- The front of a suction blast gun, where a jet of air draws in grit and drives it through a nozzle.
- Datum: rear face, on the barrel's axis.
- Barrel: a 15 mm spigot enters for 20 mm. Ahead of it is the air jet: 14.4 mm across up to 25 mm, then a 7 mm nose that ends at 40 mm.
- Nozzle: 14 mm outside, 50 mm long, with a 10 mm entry. Its rear end sits at 46 mm, in line with the jet. It wears and is changed by the owner.
- Grit hose: 12.7 mm bore, held by a 9 mm wide clamp, square to the barrel and opposite the side where tools reach.
- Inside: slight vacuum, abrasive at speed. Outside: hand-held, sometimes dropped.
- 2,000 a year.

Three bores meet in this part, with a hose tail out to one side. Machined from solid, most of the block would become chips, so it is die-cast in A380 aluminium with tapered cores. The bores are then drilled to size.

The rear socket is 15.2 mm and 28 mm deep, the mixing bore 11 mm, and the nozzle seat 14.2 mm and 16 mm deep. The head is 62 mm long, with walls round these bores of about 3 to 3.5 mm.

The hose tail is 13 mm across with a 9 mm bore, centred 37 mm from the rear, so grit enters beside the jet's nose.

Two M4 set screws, opposite the hose, hold barrel and nozzle. Both parts have 0.2 mm of play and both are pushed the same way, so jet and nozzle stay in line. A 3 mm rib joins the screw bosses, and the casting gate is trimmed there. Grit will slowly wear the aluminium round the mixing bore.

The part in CadQuery (millimetres):

```python
"""Siphon head."""

from math import radians, tan
import cadquery as cq

PICKUP_D = 13
GUN_R = 11
SPIGOT_D = 15
HEAD_L, HEAD_SOCKET, MIX_D, BRANCH_X, BRANCH_L, HEAD_BOSS = 62, 28, 11, 37, 46, 13
NOZZLE_D = 14
NOZZLE_SEAT = 16
DRILL_POINT = tan(radians(31))

# Profile planes: local x is the radius, local y the axis, pointing out of the mouth
BARREL = cq.Plane((0, 0, 0), (0, 0, -1), (0, -1, 0))
HEAD_REAR = cq.Plane((0, 0, 0), (0, 0, -1), (0, 1, 0))
HEAD_FRONT = cq.Plane((HEAD_L, 0, 0), (0, 0, -1), (0, -1, 0))
BRANCH = cq.Plane((BRANCH_X, -BRANCH_L, 0), (1, 0, 0), (0, 0, -1))
SET_SCREWS = [cq.Plane((x, HEAD_BOSS, 0), (0, 0, 1), (-1, 0, 0)) for x in (10, HEAD_L - NOZZLE_SEAT / 2)]
HEAD_CORES = [(HEAD_REAR, [(14.7, 0), (13.5, HEAD_SOCKET - 1), (10.5, HEAD_SOCKET), (9.8, HEAD_L - NOZZLE_SEAT - 1)]),
              (HEAD_FRONT, [(13.7, 0), (12.8, NOZZLE_SEAT - 1)]), (BRANCH, [(8.6, 0), (7, BRANCH_L - 7)])]
HEAD_HOLES = [(HEAD_REAR, SPIGOT_D + 0.2, HEAD_SOCKET, None), (HEAD_FRONT, NOZZLE_D + 0.2, NOZZLE_SEAT, None),
              (HEAD_FRONT, MIX_D, HEAD_L - HEAD_SOCKET, None), (BRANCH, 9, BRANCH_L - 2, None),
              *[(spot, 3.3, 10, (4, 0.7, 8)) for spot in SET_SCREWS]]


def turned(plane, *profile):
    """Solid of revolution about the plane's y axis, from (radius, y) points."""
    return cq.Workplane(plane).polyline(profile).close().revolve(360, (0, 0, 0), (0, 1, 0))


def core(mouth, steps):
    return turned(mouth, (0, 0), *[(d / 2, -depth) for d, depth in steps], (0, -steps[-1][1]))


def siphon_head_casting():
    barb = PICKUP_D / 2
    head = turned(BARREL, (0, 0), (GUN_R, 0), (GUN_R, HEAD_SOCKET - 2), (GUN_R - 2, HEAD_SOCKET + 3), (GUN_R - 2, HEAD_L - NOZZLE_SEAT - 3),
                  (GUN_R - 1, HEAD_L - NOZZLE_SEAT), (GUN_R - 1, HEAD_L), (0, HEAD_L))
    head = head.union(turned(BRANCH, (0, -BRANCH_L), (barb, -BRANCH_L), (barb, -7), (barb + 0.6, -5), (barb - 0.2, 0), (0, 0)))
    for spot in SET_SCREWS:
        head = head.union(turned(spot, (0, -6), (4.8, -6), (3.5, -0.3), (0, 0)))
    rear, front = (spot.origin.x for spot in SET_SCREWS)
    # rib between the bosses, where the gate is trimmed
    rib = (
        cq.Workplane("XY")
        .moveTo(rear + 2, 0)
        .rect(front - rear - 4, HEAD_BOSS, centered=False)
        .extrude(1.5, both=True, taper=3)
    )
    head = head.union(rib)
    for mouth, steps in HEAD_CORES:
        head = head.cut(core(mouth, steps))
    return head


result = siphon_head_casting()
for mouth, d, depth, thread in HEAD_HOLES:
    result = result.cut(turned(mouth, (0, 1), (0, -depth - DRILL_POINT * d / 2), (d / 2, -depth), (d / 2, 1)))
    if thread:
        result = result.cut(turned(mouth, (0, 0), (0, -thread[2]), (thread[0] / 2, -thread[2]), (thread[0] / 2, 0)))
```
